Please design the link between a stepper motor and a ball screw. It has to carry 1.9 N m both ways without backlash, at up to 600 rpm.

Along the axis, from the end of the screw's bearing thread (x = 0), which may serve as a stop:
- screw end: plain, 7.98 mm, from 0 to 10.5
- motor shaft: 7.98 mm with a 0.5 mm flat, from 11.5 onward
- motor plate: inner face at 31.5, with a 22 mm hole through which the link should come out for service
- around it: the bed 20 mm below the axis, guide shafts 22.5 mm to each side

The motor's own register leaves 0.05 mm of sideways freedom, so the link must centre the motor before it is bolted. Each shaft must be released separately, with a key from above. 1,200 a year, middle price.

Centring the motor calls for a rigid sleeve with one straight bore, so this is turned from 6061-T6 and reamed 8 mm right through. It is 20 mm across, to pass the 22 mm hole with its screws out, and 25 long, which leaves 6.5 to the motor plate.

A 1 mm slit along the whole length lets it close. A cross slit through half the section divides the closing side into two jaws, so each shaft is gripped and released by its own M3 x 10 screw. At 1.5 N m a screw pulls 2.5 kN; at 0.15 friction, 2 × 0.15 × 2,500 × 0.004 = 3.0 N m, above the 1.9 needed.

The screws lie 6.5 mm off the axis. That leaves 0.8 mm between the clearance hole and the bore. The heads' corners stand a little outside the sleeve, which the room allows. The long slit is cut last, so that the sleeve stays stiff until then. It is tumbled and blue anodised.

CAD program (FreeCAD, mm):

```python
"""Coupling. Along z about its middle; the long slit lies at +y, and the jaws with the screws' heads at +x."""

import FreeCAD as App
import Part
from FreeCAD import Vector

M3 = 3
M4 = 4
M5 = 5
M6 = 6
CLEAR = {M3: 3.4, M4: 4.5, M5: 5.5, M6: 6.6}
SINK = {M3: 6, M6: 11}
DRIVE_D = 8
COUPLING_D = 20
COUPLING_L = 25
COUPLING_EDGE = 0.3
SLIT_W = 1
COUPLING_SCREW_Y = 6.5  # from the axis
COUPLING_SCREW_Z = 6.5  # from the middle
COUPLING_SCREW_SEAT = 3.5  # from the middle of the long slit to the head


def clamp_screw_points(x):
    """The coupling's two screws, at x along their axes."""
    return [Vector(x, COUPLING_SCREW_Y, z) for z in (-COUPLING_SCREW_Z, COUPLING_SCREW_Z)]


base = Vector(0, 0, -COUPLING_L / 2)
coupling = Part.makeCylinder(COUPLING_D / 2, COUPLING_L, base).cut(Part.makeCylinder(DRIVE_D / 2, COUPLING_L, base))
coupling = coupling.makeChamfer(COUPLING_EDGE, [e for e in coupling.Edges if isinstance(e.Curve, Part.Circle)])
coupling = coupling.rotated(Vector(0, 0, 0), Vector(0, 0, 1), 90)  # the seams go into the long slit

cuts = [
    Part.makeBox(SLIT_W, COUPLING_D, COUPLING_L, Vector(-SLIT_W / 2, 0, -COUPLING_L / 2)),  # the long slit
    Part.makeBox(COUPLING_D, COUPLING_D, SLIT_W, Vector(0, -COUPLING_D / 2, -SLIT_W / 2)),  # the cross slit
]
inward = Vector(-1, 0, 0)
for point in clamp_screw_points(COUPLING_D / 2):
    cuts.append(Part.makeCylinder(CLEAR[M3] / 2, COUPLING_D / 2, point, inward))
    cuts.append(Part.makeCylinder(SINK[M3] / 2, COUPLING_D / 2 - COUPLING_SCREW_SEAT, point, inward))
    cuts.append(Part.makeCylinder(M3 / 2, COUPLING_D, point, inward))
for tool in cuts:
    coupling = coupling.cut(tool)

result = coupling
Part.show(result)
```
